Two coils share each slot of an alternator's stator. This part stands between them, so that a damaged wire cannot touch the next phase.

- One for each of 18 slots: 540,000 a year.
- Datum: the stator's axis and the middle of its 40 mm stack. The slot's insulated floor lies at radius 40.95 mm, and the coils end at radius 65.7 mm.
- The gap between the coils is 0.5 mm all the way up, and wider beside one small coil.
- The end turns rise 7.2 mm beyond the stack at both ends.
- The slot's mouth is 4.6 mm wide and runs from radius 66.5 to 70 mm. Magnets pass at radius 71 mm.
- 190 V between phases; one coil makes 220 V.
- It is pushed in along the slot after winding, then varnished with the coils, and has to stand their heat.

The gap is flat and only 0.5 mm wide, so a piece of sheet fills it. Aramid paper insulates, stands the heat of a winding and soaks up varnish, which then fixes it. It is also stiff enough at 0.5 mm to be pushed in lengthwise. At 540,000 a year the shape should cost nothing but a cut: a rectangle with 1 mm corners, taken from the roll on a steel-rule die.

It is 55 mm long. That leaves 7.5 mm beyond each end of the stack, a little more than the end turns, so wires of two phases cannot meet over its edge.

Its width of 27 mm reaches from the slot's floor to radius 68 mm. The outermost turns end 2.3 mm short of that edge, and the magnets still pass 3 mm away from it.

The part in build123d (millimetres):

```python
"""Slot separator. Drawn flat, with x along the slot's depth."""

import math
from build123d import *

WAYS = {"X": Vector(1, 0, 0), "Y": Vector(0, 1, 0), "Z": Vector(0, 0, 1)}
PLANES = {"X": Plane.YZ, "Y": Plane.XZ, "Z": Plane.XY}  # a sketch across X is drawn in (y, z), across Y in (x, z), across Z in (x, y)
STATOR_Y = (-96, -56)
YOKE_R = 40
SHOE_R = 66.5
LINER_T = 0.95
SEPARATOR, SEPARATOR_T = (YOKE_R + LINER_T, SHOE_R + 1.5, 7.5), 0.5  # a wall in each slot: from, to, beyond the stack


def outline(corners, r=0):
    """A sketch through corners (u, v) or (u, v, radius); r rounds those that name no radius."""
    spots, ends, edges = [Vector(c[0], c[1]) for c in corners], [], []
    for k, (here, corner) in enumerate(zip(spots, corners)):
        radius = corner[2] if len(corner) > 2 else r
        if radius <= 0:
            ends.append((here, None, here))
            continue
        back, on = (spots[k - 1] - here).normalized(), (spots[(k + 1) % len(spots)] - here).normalized()
        half = math.acos(back.dot(on)) / 2
        leg = radius / math.tan(half)
        ends.append((here + back * leg, here + (back + on).normalized() * (radius / math.sin(half) - radius), here + on * leg))
    for k, (start, middle, end) in enumerate(ends):
        if (start - ends[k - 1][2]).length > 1e-6:
            edges.append(Edge.make_line(ends[k - 1][2], start))
        if middle is not None:
            edges.append(Edge.make_three_point_arc(start, middle, end))
    return Face(Wire(edges))


def oblong(u0, v0, u1, v1, r=0):
    return outline([(u0, v0), (u1, v0), (u1, v1), (u0, v1)], r)


def laid(sketch, axis, at):
    return Pos(WAYS[axis] * at) * (PLANES[axis] * sketch)


def prisms(sketches, axis, start, end, draft=0):
    """Sketches extruded along an axis; with draft they narrow from start to end."""
    way, out = WAYS[axis] * (end - start), []
    for sketch in sketches if isinstance(sketches, list) else [sketches]:
        solid = Solid.extrude(laid(sketch, axis, start), way)
        if draft:
            walls = [f for f in solid.faces() if abs(f.normal_at().dot(WAYS[axis])) < 0.5]
            solid = solid.draft(walls, Plane(WAYS[axis] * start, z_dir=way), draft)
        out.append(solid)
    return out


def pad(sketches, axis, start, end, draft=0):
    add(prisms(sketches, axis, start, end, draft))


inner, outer, beyond = SEPARATOR
half = (STATOR_Y[1] - STATOR_Y[0]) / 2 + beyond
with BuildPart() as p:
    pad(oblong(inner, -half, outer, half, 1), "Z", 0, SEPARATOR_T)

result = p.part
```
